This is the rear half of a shallow cover under a drone's hull; it keeps spray off the keel and wiring, and carries the socket for the payload's lead. Take the rotor centre as datum, in mm. The hull's flat floor is at z = -186, with M3 screw points at (-35, ±103) and (-160, ±71), and a foam seal that needs a 1 mm gap. The front half joins at x = 0. A mounting block 69.6 long and 90 wide, centred on the datum, passes down through the cover and needs 1.5 of free play. The keel above it reaches down to z = -216, and a ring of 2 mm foam under the keel seals on the cover's floor, round the block. The socket has a 16 mm thread, faces aft at (-194, 0, -203) and takes a 2.5 panel. We build 50 a year.

Screw columns, a socket panel and an inward rim in one thin tray would need a costly mould, so I sinter it in PA12. Ending at x = 0 keeps it short enough for the printer's bed.

The tray is 32 mm deep. Its sides are 2 mm thick measured level, which is 1.5 to 1.9 mm square to their slope. At the top an inward flange, 5 mm wide, carries the foam. The four screw columns stand 1 mm above it and touch the hull, so they, not the foam, set the gap. Their wells let the screw heads sit 4 mm below the hull. The floor is cut 1.5 mm clear of the mounting block. At the back a 26 mm recess leaves a flat 2.5 mm panel with a 16.2 mm hole. With a panel only 25 mm across, the recess would break through the sloping wall above it, and leave a gap about 20 mm wide and up to 3.7 mm long that lets spray in. So inside the cover the panel is 30 mm across, and a 2 mm wall runs round the recess from the panel's edge aft to the sloping side. A rib on each side thickens the edge at x = 0, for a wider bond to the front half. The floor also has five shallow round wells.

CAD program (FreeCAD, mm):

```python
"""Rear belly cover."""

import math
import FreeCAD as App
import Part
from FreeCAD import Vector

HULL_Z = -186
BELLY_Z, BELLY_WALL = -219, 2
BELLY_GASKET, BELLY_GAP = (4.5, 1.5), 1  # width and free thickness of the foam on its rim, and the gap that it fills
BELLY_WELLS, WELL_DEPTH = [(-130, 45, 28), (-130, -45, 28), (-98, 0, 26), (-75, 42, 16), (-75, -42, 16)], 1.5  # in its floor: x, y, diameter
BELLY = ((BELLY_Z, [(204, 42, 20), (138, 102, 60), (-95, 104, 120), (-154, 74, 30), (-178, 34, 10)]),
         (HULL_Z - BELLY_GAP, [(223, 54, 20), (150, 112, 60), (-105, 118, 120), (-180, 90, 30), (-202, 40, 10)]))
BELLY_SCREWS = [(x, s * y) for x, y in ((-160, 71), (-35, 103), (35, 103), (166, 79)) for s in (1, -1)]
RADAR_X, GIMBAL_PORT_X = 130, 78
MOUNT = (69.6, 90)
MOUNT_ROOM = 1.5  # to the belly cover, all round


def bends(spots, radii):
    """Start, middle and end of the arc that rounds each inner corner of a run of points."""
    arcs = []
    for before, spot, after, radius in zip(spots, spots[1:], spots[2:], radii):
        back, on = (before - spot).normalize(), (after - spot).normalize()
        half = back.getAngle(on) / 2
        leg, rise = radius / math.tan(half), radius / math.sin(half) - radius
        arcs.append((spot + back * leg, spot + (back + on).normalize() * rise, spot + on * leg))
    return arcs


def rounded(corners, z):
    """A closed outline at height z through corners (u, v, radius)."""
    spots = [Vector(u, v, z) for u, v, _ in corners]
    arcs = bends([spots[-1], *spots, spots[0]], [r for _, _, r in corners])
    edges = []
    for arc, after in zip(arcs, arcs[1:] + arcs[:1]):
        edges += [Part.Arc(*arc).toShape(), Part.LineSegment(arc[2], after[0]).toShape()]
    return Part.Wire(edges)


def plan(half):
    """A plan from the corners of the port side, listed from the nose aft."""
    return [*half, *((x, -y, r) for x, y, r in reversed(half))]


def inset(corners, wall):
    """Anticlockwise corners moved inward by wall."""
    out = []
    for before, (u, v, r), after in zip(corners[-1:] + corners, corners, corners[1:] + corners[:1]):
        a, b = Vector(u - before[0], v - before[1], 0).normalize(), Vector(after[0] - u, after[1] - v, 0).normalize()
        spot = Vector(u, v, 0) + Vector(-a.y - b.y, a.x + b.x, 0) * (wall / (1 + a.dot(b)))
        out.append((spot.x, spot.y, max(r - wall, 1)))
    return out


def shortened(levels, wall, ends):
    """Levels (z, corners) whose first and last move in by so many walls."""
    def moved(level, toward, by):
        share = by / abs(toward[0] - level[0])
        return level[0] + share * (toward[0] - level[0]), [[u + share * (v - u) for u, v in zip(a, b)] for a, b in zip(level[1], toward[1])]
    return [moved(*levels[:2], wall * ends[0]), *levels[1:-1], moved(*levels[:-3:-1], wall * ends[1])]


def stacked(levels, wall=0, ends=(1, 1)):
    """A ruled solid through levels (z, anticlockwise corners), from the bottom up. With wall: the room inside it, whose ends move in by so many walls."""
    return Part.makeLoft([rounded(inset(corners, wall), z) for z, corners in shortened(levels, wall, ends)], True, True)


def rod(start, way, d, length):
    return Part.makeCylinder(d / 2, length, Vector(*start), Vector(*way))


def slab(x0, x1, y0, y1, z0, z1):
    return Part.makeBox(x1 - x0, y1 - y0, z1 - z0, Vector(x0, y0, z0))


def port_rod(port, start, d, length):
    """A rod on the axis of a port (spot, way out), from start outward."""
    spot, way = port
    return rod(spot + way * start, way, d, length)


PAYLOAD_PORT, PANEL = (Vector(-194, 0, -203), Vector(-1, 0, 0)), 2.5
PORTS = [PAYLOAD_PORT, (Vector(GIMBAL_PORT_X, 0, BELLY_Z), Vector(0, 0, -1))]  # for the rack's and the gimbal's plugs


def belly_rim(less=0):
    return inset(plan(BELLY[1][1]), less)


def belly():
    levels, rim = [(z, plan(half)) for z, half in BELLY], BELLY[1][0]
    up, down = (0, 0, 1), (0, 0, -1)
    ribs = [slab(-3, 3, *sorted((s * 56, s * 130)), BELLY_Z, BELLY_Z + 4) for s in (1, -1)]  # they widen the halves' seam
    collar = port_rod(PAYLOAD_PORT, -PANEL, 30, PANEL + 12)  # stays solid inside the cover, and keeps the socket's recess shut
    posts = [rod((x, y, rim), down, 9.5, 40) for x, y in BELLY_SCREWS]
    cover = stacked(levels).cut(stacked(levels, BELLY_WALL, (0.8, 0.8)).cut([collar, *ribs, *posts]))
    mouth = Part.Face(rounded(belly_rim(BELLY_GASKET[0] + 0.5), rim - 2)).extrude(Vector(0, 0, 2))
    cover = cover.cut(mouth.cut(collar))

    cover = cover.multiFuse([rod((x, y, HULL_Z), down, 9.5, 4) for x, y in BELLY_SCREWS]
                            + [rod((x, y, BELLY_Z), up, d + 3, WELL_DEPTH + 1.6) for x, y, d in BELLY_WELLS])
    cover = cover.cut([rod((x, y, HULL_Z - 4), down, 6.5, 40) for x, y in BELLY_SCREWS]
                      + [rod((x, y, HULL_Z), down, 3.4, 5) for x, y in BELLY_SCREWS])
    cover = cover.cut([rod((x, y, BELLY_Z), up, d, WELL_DEPTH) for x, y, d in BELLY_WELLS])

    cover = cover.multiFuse([port_rod(PAYLOAD_PORT, -18, 25, 18), port_rod(PORTS[1], -PANEL, 25, PANEL)])
    cover = cover.cut([port_rod(PAYLOAD_PORT, -30, 21, 30 - PANEL), port_rod(PAYLOAD_PORT, 0, 26, 12),
                       *(port_rod(port, -3, 16.2, 4) for port in PORTS)])

    x, y, r = MOUNT[0] / 2 + MOUNT_ROOM, MOUNT[1] / 2 + MOUNT_ROOM, MOUNT_CORNER + MOUNT_ROOM
    window = Part.Face(rounded([(x, y, r), (-x, y, r), (-x, -y, r), (x, -y, r)], BELLY_Z - 1)).extrude(Vector(0, 0, 5))
    return cover.cut([window, rod((RADAR_X, 0, BELLY_Z - 1), up, 2 * 18.2, 5)])


MOUNT_CORNER = 4

half = belly().common(slab(-210, 0, -125, 125, BELLY_Z - 5, HULL_Z + 5))

result = half.removeSplitter()
Part.show(result)
```
